Five identical cranks sit on the 25 mm main shaft of a vacuum breaker, 7,500 a year: three pull the poles' links, one strikes the damper and one stretches the opening spring. At 36 mm from the shaft's axis four of them take a 10 mm pin; on three of these, links 5 mm thick with ends of 12 mm radius run on both sides of the arm, 10.3 mm apart, and the damper's head meets the fifth crank 11 mm beside the same point. The links hang upright from their cranks, which swing from 20° below level to 20° above it, and 1° further for a moment as the breaker closes. The shaft has an 8 mm cross hole for each crank, square to its arm, for a spring pin 40 mm long; a link pair pulls 1,040 N, and the damper stops at most 26 J in 11.5 mm, a mean of 2.3 kN, over 10,000 operations.

One crank for five places makes 7,500 a year, enough for a forging die, and a forging in C45 stands the repeated blow of the damper.

- **Arm:** 10 mm thick and about 26 mm wide beside the hub. The damper's 2.3 kN acts 16 mm out from there: 36.8 N·m on 1,127 mm³ is 33 MPa.
- **Link faces:** milled flat from 21 mm radius outward. The links' ends come in to 24 mm, but with the breaker closed their straight sides hang past the step: 36 mm × cos 20° less 12 mm is 21.8 mm from the shaft's axis, and at 21° it is 21.6 mm. That clears the step by 0.6 mm; a step at 21.5 mm would leave only 0.1 mm, which the play of the pins can use up. At 21 mm the cutter still keeps off the hub.
- **End radius of 11 mm:** puts the damper's contact where it is asked for and leaves about 6 mm round the pin's hole.
- **Hub:** 40 mm across at its middle, as long as the spring pin, so the pin has its full grip and doesn't stand out. It is 26 mm long.
- **Bores:** 25.03 mm, so that the shaft slides through all five cranks. Both bores are cut in one set-up, which keeps pin and shaft parallel.
- **Draft:** 5° each way from the arm's middle plane, for the die.

The part in build123d (millimetres):

```python
"""Crank."""

from math import acos, atan2, cos, degrees, dist, radians, sin
from build123d import *

FORGE_DRAFT = 5
MAIN_D = 25
CRANK_R = 36
CRANK_T = 10
CRANK_TIP = 11
CRANK_HUB = 26
CRANK_STEP = 21
CRANK_BORE = MAIN_D + 0.03


def polar(r, angle, about=(0, 0)):
    return about[0] + r * cos(radians(angle)), about[1] + r * sin(radians(angle))


def heading(a, b):
    return degrees(atan2(b[1] - a[1], b[0] - a[0]))


def arm(a, ra, b, rb, plane=Plane.XY):
    """Two round ends and the tangents between them."""
    way, side = heading(a, b), degrees(acos((ra - rb) / dist(a, b)))
    with BuildSketch(plane) as sketch:
        with BuildLine():
            ThreePointArc(polar(ra, way + side, a), polar(ra, way + 180, a), polar(ra, way - side, a))
            Line(polar(ra, way - side, a), polar(rb, way - side, b))
            ThreePointArc(polar(rb, way - side, b), polar(rb, way, b), polar(rb, way + side, b))
            Line(polar(rb, way + side, b), polar(ra, way + side, a))
        make_face()
    return sketch.sketch


def holes(d, *places):
    """Round holes in the sketch that is open."""
    with Locations(*places):
        Circle(d / 2, mode=Mode.SUBTRACT)


def crank_forging():
    half = CRANK_T / 2 + 1
    with BuildPart() as forging:
        with BuildSketch():
            Circle(20)
        extrude(amount=CRANK_HUB / 2, taper=FORGE_DRAFT)
        fillet(forging.edges().group_by(Axis.Z)[-1], 1.5)
        extrude(arm((0, 0), 16, (CRANK_R, 0), CRANK_TIP), half, taper=FORGE_DRAFT)
        web = forging.faces().filter_by(Plane.XY).sort_by(Axis.Z)[1]
        fillet(web.edges().sort_by(Axis.X)[1:], 1.5)
        mirror(about=Plane.XY)
    return forging.part


with BuildPart() as crank:
    add(crank_forging())
    with BuildSketch(Plane.XY.offset(CRANK_T / 2), -Plane.XY.offset(-CRANK_T / 2)):
        Circle(2 * CRANK_R)
        holes(2 * CRANK_STEP, (0, 0))
    extrude(amount=CRANK_HUB, mode=Mode.SUBTRACT)  # the faces that the links run on
    Hole(CRANK_BORE / 2)
    with Locations((CRANK_R, 0)):
        Hole(5)
    with Locations(Rot(90, 0, 0)):
        Hole(4)

result = crank.part
```
